- Closes a belt drive on the outside of a robot's wrist. Datum: the wrist's flat joint face and the wrist's bend axis.
- Joint face: a rim 13 mm wide. Its outer edge is an arc of 126 mm radius round the bend axis and one of 72 mm radius 261 mm behind it, joined by straight tangents.
- Two pulleys, up to 98.3 mm across their flanges, turn on the bend axis and 261.5 mm behind it. They stand 24 mm above the face; 22 mm washers on their ends reach 27.5 mm.
- The wrist may brush against logs and fixtures.
- Sawdust and water jets must stay out, and a fitter must be able to remove the cover to reach the belt.
- 1,000 a year.

Knocks rule out thin sheet, and the long rounded outline would need a press tool in any case. A shallow A356 casting takes the blows and draws straight from a sand mould with its open side up.

The outline follows the wrist's rim, so nothing catches at the joint. Outside, the wall leans in and rounds over to a height of 36 mm. Inside, the ceiling is at 30 mm, which leaves 2.5 mm over the end washers and a 6 mm roof. At the narrow end the wall clears the pulley's flange by about 4 mm.

The joint face is milled flat enough for liquid gasket. Fourteen M5 screws stand 7 mm in from the edge and spread the pressure round the seal. Their heads sit in pockets cut down into the wall, with 8 mm of metal under each, and stay inside the cover's outline.

The edges lie flush, which leaves the fitter no gap for a lever to break the gasket's grip. So each long side has one more such pocket, midway between its two middle screws, with an M5 thread through the 8 mm floor instead of a clearance hole. Once all fourteen screws are out, two of them, M5 x 16, are run down there against the wrist's rim and press the cover off by up to 8 mm. The two threads stand open, but 3.5 mm of gasket lies between each and the belt's room. A dab of grease keeps sawdust out of them.

The part in build123d (millimetres):

```python
"""A5 belt cover."""

import math
from collections import namedtuple
from functools import cache
from build123d import *

X = Vector(1, 0, 0)
Z = Vector(0, 0, 1)
CENTRE = [(0, 0)]


def frame(origin, z, x):
    return Plane(origin, x_dir=x, z_dir=z).location


def polar(radius, angle):
    return radius * math.cos(math.radians(angle)), radius * math.sin(math.radians(angle))


def ring(circle, count, start=0.5):
    """Points on a bolt circle; start is in steps."""
    return [polar(circle / 2, 360 * (k + start) / count) for k in range(count)]


PITCH = {3: 0.5, 4: 0.7, 5: 0.8, 6: 1, 8: 1.25, 10: 1.5, 12: 1.75, 16: 2, 20: 2.5, 24: 3}
CLEAR = {3: 3.4, 4: 4.5, 5: 5.5, 6: 6.6, 8: 9, 10: 11, 12: 13.5, 16: 17.5}
Pad = namedtuple("Pad", "name w h z top at", defaults=(CENTRE,))  # a faced rectangle
Seat = namedtuple("Seat", "name d z top core at lead", defaults=(0, CENTRE, 0))  # a bore with its floor at z, opened out from core
Spigot = namedtuple("Spigot", "name d z top outer")  # a register, cut in from outer
Mouth = namedtuple("Mouth", "name d z r at", defaults=(CENTRE,))  # the rounded edge of a bore
Holes = namedtuple("Holes", "name kind d z depth at pitch", defaults=(CENTRE, None))  # kind: drill, flat, tap or ream
Reducer = namedtuple("Reducer", "flange body ring out length z0 z1 case_bolts case_m out_bolts out_m journal crank sun pin throw oil_ways cover_screws dowels", defaults=((), (), ()))
WRIST_BOLTS = tuple(polar(61, post + side) for post in (60, 180, 300) for side in (-18, 0, 18))
RV4 = Reducer(221, 184, 164, 150, 80, 20, 32, tuple(ring(204, 16)), 10, WRIST_BOLTS, 12, 35, 48, 34, 5, 1, cover_screws=ring(173, 8), dowels=[(0, 102)])
RV5 = RV4._replace(z0=64, z1=74, journal=20, sun=32, cover_screws=(), dowels=())
Belt = namedtuple("Belt", "driver driven centres length")
BELTS = {"Motor": Belt(30, 60, 148.1, 525), "A5": Belt(60, 60, 261.5, 825), "A6": Belt(48, 48, 194, 630)}
A5_Y = 54
CROSS5_X, CROSS6_X = -BELTS["A5"].centres, -BELTS["A6"].centres
Prong = namedtuple("Prong", "side r tail_x tail_r floor cover shafts idler_x")
PRONGS = {"A5": Prong(1, 126, -261, 72, A5_Y + RV5.z0, 159, [CROSS5_X], -150), "A6": Prong(-1, 98, -235, 66, 112, 125, [CROSS6_X, 0], -97)}
PRONG_RIM = 13
COVER_H = 36


def cover_screws(axis):
    p = PRONGS[axis]
    flank = 90 + math.degrees(math.asin((p.r - p.tail_r) / -p.tail_x))
    nose, tail = Vector(polar(p.r - 7, flank)), Vector(p.tail_x, 0) + Vector(polar(p.tail_r - 7, flank))
    half = [Vector(polar(p.r - 7, a)) for a in (20, 59)] + [nose + (tail - nose) * (k / 3) for k in range(4)] + [Vector(p.tail_x, 0) + Vector(polar(p.tail_r - 7, 152))]
    return [(v.X, s * v.Y) for v in half for s in (-1, 1)]


def jack_threads(axis):
    """Midway between the two middle screws of each long side: two cover screws, run down here against the wrist's rim, press the cover off."""
    screws = cover_screws(axis)
    return [((a[0] + b[0]) / 2, (a[1] + b[1]) / 2) for a, b in zip(screws[6:8], screws[8:10])]


def cover_face(axis, stock):
    return Pad("joint face", 490, 2 * PRONGS[axis].r + 24, 0, stock, [(-103, 0)])


COVER_SEAT = 8  # under the screw heads
COVER_CUTS = {axis: [
    ("joint face", frame((0, 0, 0), -Z, X), [cover_face(axis, 3)]),
    ("outside", Pos(), [Holes("head seats", "flat", 10, COVER_H, COVER_H - COVER_SEAT, cover_screws(axis) + jack_threads(axis))]),
    ("seats", Pos(), [
        Holes("screws", "drill", CLEAR[5], COVER_SEAT, COVER_SEAT + 1, cover_screws(axis)),
        Holes("jack threads", "tap", 5, COVER_SEAT, COVER_SEAT + 1, jack_threads(axis))])] for axis in PRONGS}


def rod(d, z0, z1, at=(0, 0)):
    return Solid.make_cylinder(d / 2, z1 - z0, Plane((*at, z0)))


def outline(points, radius=0):
    """A polygon in x and y, with rounded corners."""
    face = Face(Wire.make_polygon([(x, y, 0) for x, y in points]))
    return face.fillet_2d(radius, face.vertices()) if radius else face


def revolved(profile, radius=0):
    """A solid about z from (r, z) points; corners off the axis are rounded."""
    face = Face(Wire.make_polygon([(r, 0, z) for r, z in profile]))
    if radius:
        face = face.fillet_2d(radius, [v for v in face.vertices() if v.X > 0.01])
    return Solid.revolve(face, 360, Axis.Z)


def tube(d, bore, z0, z1):
    return revolved([(bore / 2, z0), (d / 2, z0), (d / 2, z1), (bore / 2, z1)])


def slab(face, z0, z1):
    return Solid.extrude(Pos(0, 0, z0) * face, (0, 0, z1 - z0))


def oblong(w, h, radius=0, at=(0, 0)):
    return Pos(at) * outline([(-w / 2, -h / 2), (w / 2, -h / 2), (w / 2, h / 2), (-w / 2, h / 2)], radius)


def pear(a, ra, b, rb):
    """Two circles and their outer tangents."""
    a, b = Vector(a), Vector(b)
    along = (b - a).normalized()
    lean = (ra - rb) / (b - a).length
    left, right = (along * lean + Z.cross(along) * s * math.sqrt(1 - lean * lean) for s in (1, -1))
    return Face(Wire([Edge.make_three_point_arc(a + left * ra, a - along * ra, a + right * ra), Edge.make_line(a + right * ra, b + right * rb),
                      Edge.make_three_point_arc(b + right * rb, b + along * rb, b + left * rb), Edge.make_line(b + left * rb, a + left * ra)]))


def stack(levels, ruled=False):
    """A loft through (z, face) levels."""
    return Solid.make_loft([(Pos(0, 0, z) * face).outer_wire() for z, face in levels], ruled)


def hole_profile(f):
    """Threads stand at their major diameter; the tap drill goes three pitches on, the drill before a reamer 2 mm."""
    r, end = f.d / 2, f.z - f.depth
    if f.kind == "flat":
        return [(0, f.z), (r, f.z), (r, end), (0, end)]
    pitch = f.pitch or PITCH.get(f.d, 0)
    core, past = {"drill": (r, 0), "tap": (r - pitch / 2, 3 * pitch), "ream": (r - 0.125, 2)}[f.kind]
    return [(0, f.z), (r, f.z), (r, end), *([(core, end), (core, end - past)] if past else []), (0, end - past - core * math.tan(math.radians(20)))]


def cuts(features, side=Pos()):
    """What the machining of one side takes away."""
    for f in features:
        if isinstance(f, Holes):
            tool = revolved(hole_profile(f))
        elif isinstance(f, Pad):
            tool = slab(oblong(f.w, f.h), f.z, f.top)
        elif isinstance(f, Spigot):
            tool = tube(f.outer, f.d, f.z, f.top)
        elif isinstance(f, Mouth):
            tool = rod(f.d + 2 * f.r, f.z - f.r, f.z) - Pos(0, 0, f.z - f.r) * Solid.make_torus(f.d / 2 + f.r, f.r)
        elif isinstance(f, Seat) and f.lead:
            tool = revolved([(0, f.z), (f.d / 2, f.z), (f.d / 2, f.top - f.lead), (f.d / 2 + f.lead, f.top), (0, f.top)])
        else:
            tool = rod(f.d, f.z, f.top + 0.5)
        yield from (side * Pos(p) * tool for p in (CENTRE if isinstance(f, Spigot) else f.at))


def machine(sides):
    for _, side, features in sides:
        if features:
            add(list(cuts(features, side)), mode=Mode.SUBTRACT, clean=False)


def prong(axis, inset=0):
    p = PRONGS[axis]
    return pear((0, 0), p.r - inset, (p.tail_x, 0), p.tail_r - inset)


@cache
def belt_cover_skin(axis):
    with BuildPart() as skin:
        add(stack([(-3, prong(axis)), (COVER_SEAT + 1.5, prong(axis, 0.5))], True))
        add(stack([(z, prong(axis, inset)) for z, inset in ((6, 4.2), (15, 4.9), (23, 6.8), (29.5, 11), (34, 18), (COVER_H, 30))]))
    return skin.part


def belt_cover_room(axis):
    return stack([(z, prong(axis, inset)) for z, inset in ((-24, PRONG_RIM + 2.5), (-3, PRONG_RIM + 1.8), (18, PRONG_RIM + 2.5), (25, 19), (30, 32))], True)


axis = "A5"

with BuildPart() as cover:
    add(belt_cover_skin(axis))
    add(belt_cover_room(axis), mode=Mode.SUBTRACT)
    machine(COVER_CUTS[axis])

result = cover.part
```
